- Rear wall of a chute that leads dirt from a vibrating screen onto a cross belt.
- Datum: the middle of the belt's width, on its top face and on the machine's centreline, which lies 90 to the near side of the middle of the belt's length. The belt is 500 wide and runs sideways, towards the far side.
- The screen's first slots begin 534 behind the datum. A bar of its frame hangs above, with its underside about 1,045 up. The frame's side plates, 526 to each side of the middle, hang lower: 590 behind the datum their edge is about 1,000 up. The whole frame shakes by 5 either way, and sinks about 20 there under a full load.
- The chute's side walls stand 600 to each side of the middle and end 352 above the belt.
- On the far side the belt passes a frame window, and dirt must be kept on it as far as 825 from the middle.
- Damp soil slides only on slopes above 45°.
- 40 a year.

The wall has to start behind the first slots and end over the belt. It is one sheet of 5 mm S235, 1,200 wide, laser cut and bent twice.

The top lip stands 590 behind the datum, more than 50 past the slots, and ends 947 up, about 100 below the moving bar and 53 below the side plates. With the screen full and shaking, nearly 30 of that is left. From there the wall slopes at 55°, steep enough for damp soil. The lowest part is upright, 210 behind the middle, so the belt shows 40 mm outside it. Its edge hangs 3 mm over the belt: close enough to hold grit, without touching.

Towards the far side the same sheet runs on as a tongue, 225 long and 159 high. It passes through the frame window as a skirt, so no separate piece has to be fitted there.

The model, in FreeCAD:

```python
"""Chute back. x runs to the rear, y to the far side and z up; the brief's datum on the belt lies at (2340, 0, 1388)."""

import math
import FreeCAD as App
import Part
from FreeCAD import Vector


def grid(us, vs):
    return [(u, v) for u in us for v in vs]


def row(first, step, count):
    return [first + step * k for k in range(count)]


BEND_RADIUS = 2  # inside, in thicknesses
SMALL_DRUM_D = 220
SIDE_BELT_T = 8
SIDE_DRUM_PITCH = 1840
CROSS_DRUM_SPOTS = grid(row(-830, SIDE_DRUM_PITCH, 2), [1270])
CROSS_BELT_TOP, SIDE_SKIRT_GAP = CROSS_DRUM_SPOTS[0][1] + SMALL_DRUM_D / 2 + SIDE_BELT_T, 3
CHUTE_HALF = 600
CHUTE_BACK_SECTION = [(2930, 2335), (2930, 2285), (2550, 1745), (2550, CROSS_BELT_TOP + SIDE_SKIRT_GAP)]
CHUTE_SKIRT = (CHUTE_HALF, 825, CROSS_BELT_TOP + SIDE_SKIRT_GAP, 1550)
CHUTE_BACK_T = 5


def outline(corners):
    """A polygon; a corner (u, v, radius) is rounded."""
    points = [Vector(c[0], 0, c[1]) for c in corners]
    edges, stops = [], []
    for before, here, after, corner in zip(points[-1:] + points[:-1], points, points[1:] + points[:1], corners):
        if len(corner) > 2 and corner[2]:
            back, on = (before - here).normalize(), (after - here).normalize()
            half = math.acos(back.dot(on)) / 2
            reach = corner[2] / math.tan(half)
            middle = here + (back + on).normalize() * (corner[2] * (1 / math.sin(half) - 1))
            stops.append((here + back * reach, middle, here + on * reach))
        else:
            stops.append((here,))
    for stop, following in zip(stops, stops[1:] + stops[:1]):
        if len(stop) == 3:
            edges.append(Part.Arc(*stop).toShape())
        if (following[0] - stop[-1]).Length > 1e-6:
            edges.append(Part.LineSegment(stop[-1], following[0]).toShape())
    return Part.Face(Part.Wire(edges))


def strip(line, thickness):
    """The section of a bent sheet. One face follows the line, the metal lies to its left (right, if negative); a corner's third number is that face's radius."""
    points = [Vector(p[0], p[1], 0) for p in line]
    ways = [(b - a).normalize() for a, b in zip(points, points[1:])]
    face, back, t = [], [], abs(thickness)
    for corner, point, come, go in zip(line, points, ways[:1] + ways, ways + ways[-1:]):
        across = point + Vector(-come.y - go.y, come.x + go.x, 0) * (thickness / (1 + come.dot(go)))
        turn = come.cross(go).z * thickness
        radius = 0 if abs(turn) < 1e-9 else corner[2] if len(corner) > 2 else t * (BEND_RADIUS + (turn > 0))
        face.append((point.x, point.y, radius))
        back.append((across.x, across.y, radius and radius + (-t if turn > 0 else t)))
    return outline(face + back[::-1])


section = strip(CHUTE_BACK_SECTION, -CHUTE_BACK_T)
sheet = section.translated(Vector(0, -CHUTE_HALF, 0)).extrude(Vector(0, 2 * CHUTE_HALF, 0))

y0, y1, z0, z1 = CHUTE_SKIRT
skirt = Part.makeBox(CHUTE_BACK_T, y1 - y0, z1 - z0, Vector(CHUTE_BACK_SECTION[-1][0] - CHUTE_BACK_T, y0, z0))

result = sheet.fuse(skirt).removeSplitter()
Part.show(result)
```
